This plate forms a side slope at the bottom of a meal hopper, between a screw trough and the hopper's side wall. The trough must also be reachable through it for emptying and cleaning.

Positions are from the trough's outer top edge, at the middle of the hopper's length (the trough's own middle lies 61 mm further along):

- the side wall's inner face is 192.5 mm outward; its rivets of 4.8 mm sit 379 mm up, at 110 and 330 mm either side of the middle;
- the meal must run at 62° to the level;
- the hopper's end slopes, of 1 mm sheet and also at 62°, stand with their outer faces 181 mm either side of the middle at the foot and spread by 0.53 mm per mm of height;
- a flat slide, 140 mm up the slope by 230 mm along it, closes the cleaning opening from outside, centred 100 mm up the slope. It needs 15 mm of lap all round.

Meal presses with up to 6.3 kPa, and a vibrator shakes the hopper. Moist air with ammonia, food contact. A hopper has two, left and right: 240 a year.

Stainless 304 suits meal and ammonia. At 1 mm it bends easily and welds to its thin neighbours. The blank is laser-cut with its opening and holes, then given one bend.

The sloping face is 410 mm long. Above it a 30 mm upstand lies against the side wall and takes four rivets in 5 mm holes. The ends are cut slanting, so the plate is about 359 mm long at the foot and 741 mm at the head, and its edges lie on the end slopes with 0.1 mm to spare for the weld.

The slide's size less 15 mm of lap gives an opening of 110 x 200 mm, from 45 to 155 mm up the slope. Its corners have 20 mm radii, because shaking would start cracks at sharp ones. Everything is symmetrical about the middle, so one piece turned half round serves the other side.

The part in FreeCAD (millimetres):

```python
"""Valley plate. Side slope, about its lower edge; its slanted edges lie on the end slopes."""

import math
import FreeCAD as App
import Part
from FreeCAD import Vector

SIDES = (-1, 1)
RIVET_HOLE = 5
SKIN = 1
SHEET = 1.5


def sin(angle):
    return math.sin(math.radians(angle))


def cos(angle):
    return math.cos(math.radians(angle))


def tan(angle):
    return math.tan(math.radians(angle))


CHASSIS_X = 280
POST = 40
POST_OUTER = CHASSIS_X + POST
HOPPER_PLAY = 3
HOPPER_X = POST_OUTER + HOPPER_PLAY
HOPPER_Y0 = 700
SLOPE_Z = 1320
HOPPER_L = 1000
SLOPE = 62
HOPPER_Y = HOPPER_Y0 + HOPPER_L / 2
VALLEY_RIVET_YS = (-330, -110, 110, 330)
HATCH_S = 100
HATCH_H = 110
HATCH_W = 200
SCREW_X = 75
TROUGH_R = 54
TROUGH_TOP = 720
TROUGH_X = SCREW_X + TROUGH_R + SHEET
SLOPE_L = (SLOPE_Z - TROUGH_TOP) / sin(SLOPE)
DRIVE_END_Y = HOPPER_Y0 + SLOPE_L * cos(SLOPE)  # outer face of the end slope, at its foot
VALLEY_RISE = (HOPPER_X - TROUGH_X) * tan(SLOPE)


def fold(points, t, start, end):
    """Bent sheet. Its section lies to the left of the line through the points; the inside radius is one thickness."""
    line = [Vector(x, start, z) for x, z in points]
    lefts = [Vector(0, -1, 0).cross(b - a).normalize() for a, b in zip(line, line[1:])]
    other = [p + (m + n) * (t / (1 + m.dot(n))) for p, m, n in zip(line, lefts[:1] + lefts, lefts + lefts[-1:])]
    section = Part.Face(Part.makePolygon(line + other[::-1] + line[:1]))
    sheet = section.extrude(Vector(0, end - start, 0))
    middle = Vector(0, (end - start) / 2, 0)
    for k in range(1, len(line) - 1):
        inside, outside = (other[k], line[k]) if lefts[k - 1].cross(lefts[k]).y < 0 else (line[k], other[k])
        for corner, radius in ((inside, t), (outside, 2 * t)):
            edges = [e for e in sheet.Edges if e.CenterOfMass.distanceToPoint(corner + middle) < 1e-4]
            sheet = sheet.makeFillet(radius, edges)
    return sheet


VALLEY_FACE = App.Placement(Vector(0, 0, 0), App.Rotation(Vector(0, 1, 0), -SLOPE))
VALLEY_RIVET_UP = 17

run, length = HOPPER_X - TROUGH_X, VALLEY_RISE / sin(SLOPE) - 4
foot = HOPPER_Y - DRIVE_END_Y - SKIN / sin(SLOPE) - 0.1
head = foot + length * cos(SLOPE)

valley = fold([(0, 0), (run, VALLEY_RISE), (run, VALLEY_RISE + 30)], SKIN, -head, head)

for s in SIDES:
    corners = [Vector(0, s * foot, -1), Vector(length, s * head, -1), Vector(0, s * head, -1)]
    wedge = Part.Face(Part.makePolygon(corners + corners[:1])).extrude(Vector(0, 0, 4))
    valley = valley.cut(wedge.transformed(VALLEY_FACE.toMatrix()))

hatch = Part.makeBox(HATCH_H, HATCH_W, 4, Vector(HATCH_S - HATCH_H / 2, -HATCH_W / 2, -1))
hatch = hatch.makeFillet(20, [e for e in hatch.Edges if e.BoundBox.ZLength > 1])
valley = valley.cut(hatch.transformed(VALLEY_FACE.toMatrix()))

for y in VALLEY_RIVET_YS:
    at = Vector(run - 2 * SKIN, y, VALLEY_RISE + VALLEY_RIVET_UP)
    valley = valley.cut(Part.makeCylinder(RIVET_HOLE / 2, 3 * SKIN, at, Vector(1, 0, 0)))

result = valley
Part.show(result)
```
